- Job: closes the end of a robot's wrist joint over its circuit board. It comes off for service, and the arm gets knocked about in machine shops.
- Datum: joint axis z, with z = 0 where the housing's side port crosses it; the port points to +x.
- Housing: 90 mm outside, 3.5 mm wall. Its end is cut at 22°, crosses the axis at z = 29, and is highest at +x.
- Seal: a foam gasket on that end, 2.5 mm thick free, which seals at 1.7 mm.
- Fixing points: three M3 threads in standoffs on a 74 mm circle at 60°, 180° and 300°, with tops at z = 46.1. The screws have 5.5 mm heads, 3 mm high.
- Inside, wires arch up to z = 50 near the axis.
- Splash with coolant, IP54.
- Yearly need: 12,000.

This is a deep, light cup needed 12,000 times a year, so it is injection moulded. PC-ABS takes knocks well. The wall is 2.2 mm with 2° of draft, and the crown at z = 55 leaves about 3 mm above the wires.

The rim follows the housing's 22° cut. Three seats with 2 mm floors land on the standoffs, so they set the gasket's squeeze at 0.8 mm, however hard the screws are turned. Each seat lies in a 6.6 mm pocket that keeps the screw head below the crown. The pockets open upward and outward, so the mould can open along the axis without slides.

The screw holes come out inside the gasket, over the board, and bare heads alone can't be relied on to shut them for IP54. So each screw has a rubber-faced sealing washer under its head, at most 6.4 mm across to fit the pocket and about 1 mm thick. The screw presses its rubber onto the floor and in round the thread. The head ends at z = 52.1, still below the crown, and an M3 x 6 screw goes 3 mm into the standoff.

A bead round the rim, 3 mm high and 1 mm proud of the housing, stiffens the open edge over the gasket. The tall side has a panel 40 mm wide, raised by 0.6 mm.

The part in build123d (millimetres):

```python
"""Small lid."""

import math
from dataclasses import dataclass
from build123d import *

WRIST_LENGTH = 119.85
CLEARANCE = {2: 2.4, 2.5: 2.7, 3: 3.4, 4: 4.5, 5: 5.5, 6: 6.6, 8: 8.5}
CIRCLIP = {18: (1.2, 17, 3.9, 2.4), 22: (1.2, 21, 4.2, 2.8), 28: (1.5, 26.6, 4.7, 3.2), 30: (1.5, 28.6, 5, 3.5), 35: (1.5, 33, 5.6, 3.9)}  # DIN 471: thickness, groove, lug, back
BEARING_WIDTH, BEARING_SECTION = 7, 6  # series 68
EDGE_BREAK = 0.3
TUBE_BOSS_H = 4
SEAL_WIDTH = 4
HUB_LIP = 1.5
PLATE_T = 5
STAR_T = 1.6
STAR_DROP = 7
FRICTION_T = 1
SPRING_CONE = 0.3
BOARD_T = 1.6
BOARD_POST = 8
COVER_POST = 18
COVER_T = 1.5
RING_LIFT = 8
TUBE_RACE_W = 4
ENCODER_HUB_H = 6
ROW_SOCKETS = BUS_TUBE, BUS_PORT, POWER_PORT, POWER_TUBE, MOTOR = "J1", "J2", "J3", "J4", "J5"  # wires come through the side port or the cable tube
SOCKET_INSET = 6
RATIO, GEAR_EFFICIENCY = 101, 0.75
RIM_INSET = 10.8
NECK = 5.5
SPIGOT = 3
BAND_SUNK = 1.3
WRIST_SPIGOT = 8
WRIST_GAP = 0.5
GASKET_T, GASKET_SQUEEZE, LID_WALL, LID_DRAFT, BEAD_H, BEAD_OUT, LID_CROWN = 2.5, 0.8, 2.2, 2, 3, 1, 1
LID_POCKET_D, LID_FLOOR = 6.6, 2  # a pocket takes a screw's head and its sealing washer, 6.4 across
PANEL_W, PANEL_TOP, PANEL_OUT = 40, 32, 0.6  # raised on the tall side of a wrist's lid


@dataclass(frozen=True)
class Size:
    """A joint module. Its origin is where its axis (z, toward the lid) meets that of its side port (x)."""
    name: str
    r: float  # housing
    out: float  # output face, below the origin
    port: float  # port face
    rim: float  # the housing's slanted rim, at the axis; the gasket lies on it
    slant: float
    top: float  # the lid's crown
    blend: float
    lid_round: float
    posts: int  # lid screws
    post_r: float
    top_post: float
    clamped: bool
    wall: float
    neck_wall: float  # behind a seam
    spigot_r: float
    flange_t: float
    frame: int  # strain wave gear
    gear_r: float
    gear_bolt_r: float
    gear_screws: int
    brim_r: float
    spline_r: float
    spline_bolt_r: float
    spline_t: float
    bearing_t: float
    brim_t: float
    screw: int
    gear_screw_l: int
    output_screw_l: int
    web: float
    motor_r: float
    stack: float
    end_turns: float
    rotor_r: float
    rotor_d: float  # seats on the motor shaft
    journal_d: int
    cam_d: int
    brake_d: int
    brake_sheet: float  # the disc spring, which lets the brake slip above the peak torque, and below what the gear bears for a moment
    brake_free: float  # its free height
    pin_r: float
    pin_angle: float
    plate: float  # the bearing plate's underside
    plate_screws: int
    plate_screw: int
    cover_r: float
    bundle_d: float  # supply, bus and stop wires
    socket_row: tuple  # y of the sockets along the board's flat edge
    brake_socket: tuple
    encoder_socket: tuple
    motor_nm: float
    nm_per_amp: float  # rms; it makes 41.5 V between its leads at top speed
    rated_nm: float
    peak_nm: float
    speed: float

    face = property(lambda j: -j.out)
    end = property(lambda j: j.face + (NECK if j.clamped else WRIST_GAP))
    port_r = property(lambda j: j.r - 0.5)
    seat_r = property(lambda j: j.r - BAND_SUNK)
    tip_r = property(lambda j: j.seat_r - RIM_INSET)
    spline = property(lambda j: j.face + j.flange_t)
    bearing = property(lambda j: j.spline + j.spline_t + 0.5)
    brim = property(lambda j: j.bearing + j.bearing_t)
    gear_seat = property(lambda j: j.brim + j.brim_t)
    flex_r = property(lambda j: j.frame * 2.54 / 2)
    floor = property(lambda j: j.gear_seat + j.web)
    front = property(lambda j: j.floor - BEARING_WIDTH)
    seal = property(lambda j: j.front - HUB_LIP - SEAL_WIDTH)
    journal_r = property(lambda j: j.journal_d / 2)
    race_r = property(lambda j: j.journal_r + BEARING_SECTION)
    cam = property(lambda j: j.spline + 4.5)
    cam_top = property(lambda j: j.bearing + 5)
    cam_flat = property(lambda j: j.cam_d / 2 - 0.8)
    stator = property(lambda j: j.floor + 1 + j.end_turns)
    barrel_r = property(lambda j: j.motor_r + j.wall)
    star = property(lambda j: j.plate - STAR_DROP)
    brake_fitted = property(lambda j: j.brake_sheet + SPRING_CONE)
    brake_clip = property(lambda j: j.star + STAR_T + FRICTION_T + j.brake_fitted)
    brake_flat = property(lambda j: CIRCLIP[j.brake_d][1] / 2)
    rear = property(lambda j: j.plate + 1)
    plate_bolt_r = property(lambda j: j.motor_r + j.plate_screw + 1)
    plate_r = property(lambda j: j.post_r + 3.6)
    edge_x = property(lambda j: max(j.barrel_r, round(j.post_r * math.cos(math.pi / j.posts) + 4.5)))
    board = property(lambda j: j.plate + PLATE_T + BOARD_POST)
    board_top = property(lambda j: j.board + BOARD_T)
    cover = property(lambda j: j.board_top + COVER_POST)
    ring = property(lambda j: j.board_top + RING_LIFT)
    tube_top = property(lambda j: j.cover - ENCODER_HUB_H + TUBE_RACE_W + EDGE_BREAK)
    lid_seat = property(lambda j: j.cover + COVER_T + j.top_post)
    spigot = property(lambda j: SPIGOT if j.clamped else WRIST_SPIGOT)
    nose = property(lambda j: j.face - j.spigot)
    wire_mouth = property(lambda j: j.nose - (0 if j.clamped else TUBE_BOSS_H))
    output_seat = property(lambda j: (j.face if j.clamped else j.nose) + j.screw + 0.3)
    lead_z = property(lambda j: j.stator + j.stack + j.end_turns / 3)
    amps = property(lambda j: round(j.rated_nm / (RATIO * GEAR_EFFICIENCY * j.nm_per_amp), 1))
    sockets = property(lambda j: {ref: (j.edge_x - SOCKET_INSET, y) for ref, y in zip(ROW_SOCKETS, j.socket_row)})


SMALL = Size("Small", r=45, out=62, port=WRIST_LENGTH - 62, rim=29, slant=22, top=55, blend=8, lid_round=7, posts=3, post_r=37, top_post=7, clamped=False,
             wall=3.5, neck_wall=3.5, spigot_r=37, flange_t=0, frame=17, gear_r=40, gear_bolt_r=37, gear_screws=12, brim_r=33, spline_r=30, spline_bolt_r=27, spline_t=7.5,
             bearing_t=17.5, brim_t=3, screw=3, gear_screw_l=25, output_screw_l=20, web=4, motor_r=30, stack=16, end_turns=4.5, rotor_r=19,
             rotor_d=27, journal_d=20, cam_d=18, brake_d=22, brake_sheet=0.5, brake_free=1.2, pin_r=25, pin_angle=240, plate=5, plate_screws=4, plate_screw=3, cover_r=22,
             bundle_d=2.8, socket_row=(-19.5, -13, -5, 4.2, 15.5), brake_socket=(-2, -34), encoder_socket=(-27, 20), motor_nm=0.8, nm_per_amp=0.16, rated_nm=49, peak_nm=56, speed=180)
BOTTOM = (Align.CENTER, Align.CENTER, Align.MIN)


def polar(r, angle):
    return r * math.cos(math.radians(angle)), r * math.sin(math.radians(angle))


def angles(count):
    """Evenly spaced, half a step to each side of +x."""
    return [(k + 0.5) * 360 / count for k in range(count)]


def circle_of(r, count):
    return [polar(r, a) for a in angles(count)]


def rods(points, d, z0, z1):
    with BuildPart() as body:
        with Locations(*[(x, y, min(z0, z1)) for x, y in points]):
            Cylinder(d / 2, abs(z1 - z0), align=BOTTOM)
    return body.part


def rim_plane(j, lift=0):
    return Plane(Pos(0, 0, j.rim) * Rot(0, -j.slant, 0)).offset(lift)


def lid_form(j, wall):
    """The lid's outside (wall 0) or its inside, running on below the rim: a drafted, crowned cup with a notch at each screw."""
    low = j.rim - j.r * math.tan(math.radians(j.slant)) - 4
    r = j.r + 0.3 - wall
    corner = (r - (j.top - low) * math.tan(math.radians(LID_DRAFT)), j.top - LID_CROWN - wall)
    with BuildPart() as form:
        with BuildSketch(Plane.XZ) as section:
            with BuildLine():
                Polyline((0, j.top - wall), (0, low), (r, low), corner)
                TangentArc((0, j.top - wall), corner, tangent=(1, 0))
            make_face()
            fillet(section.vertices().sort_by_distance(corner)[0], j.lid_round - wall)
        revolve(axis=Axis.Z)
        with BuildSketch(Plane.XY.offset(j.lid_seat + (0 if wall else LID_FLOOR))):
            with PolarLocations(j.post_r + 10, j.posts, angles(j.posts)[0]):
                SlotCenterToCenter(20, LID_POCKET_D + 1.6 * wall)
        extrude(amount=12, taper=-LID_DRAFT, mode=Mode.SUBTRACT)
    return form.part


def rim_outline(j, r):
    """A cylinder of radius r, where the slanted rim cuts it."""
    return r / math.cos(math.radians(j.slant)), r


def lid_plane(j):
    return Plane(Pos(0, 0, (GASKET_T - GASKET_SQUEEZE) / math.cos(math.radians(j.slant))) * rim_plane(j).location)


def lid_panel(j):
    with BuildPart() as panel:
        add(lid_form(j, -PANEL_OUT))
        with BuildSketch(Plane.YZ):
            Trapezoid(PANEL_W, PANEL_TOP, 90 - LID_DRAFT / 2, align=(Align.CENTER, Align.MIN))
        extrude(amount=-2 * j.r, mode=Mode.INTERSECT)
    return panel.part


def lid_outside(j):
    with BuildPart() as part:
        add(lid_form(j, 0))
        if not j.clamped:
            add(lid_panel(j))
        split(bisect_by=lid_plane(j))
        with BuildSketch(lid_plane(j)):  # bead round the rim
            Ellipse(*rim_outline(j, j.r + BEAD_OUT))
        with BuildSketch(Plane(Pos(0, 0, BEAD_H) * lid_plane(j).location)):
            Ellipse(*rim_outline(j, j.r + BEAD_OUT - 0.1))
        loft()
    return part.part


j = SMALL

with BuildPart() as part:
    add(lid_outside(j))
    add(lid_form(j, LID_WALL), mode=Mode.SUBTRACT)
    add(rods(circle_of(j.post_r, j.posts), CLEARANCE[3], j.lid_seat - 1, j.top), mode=Mode.SUBTRACT)

result = part.part
```
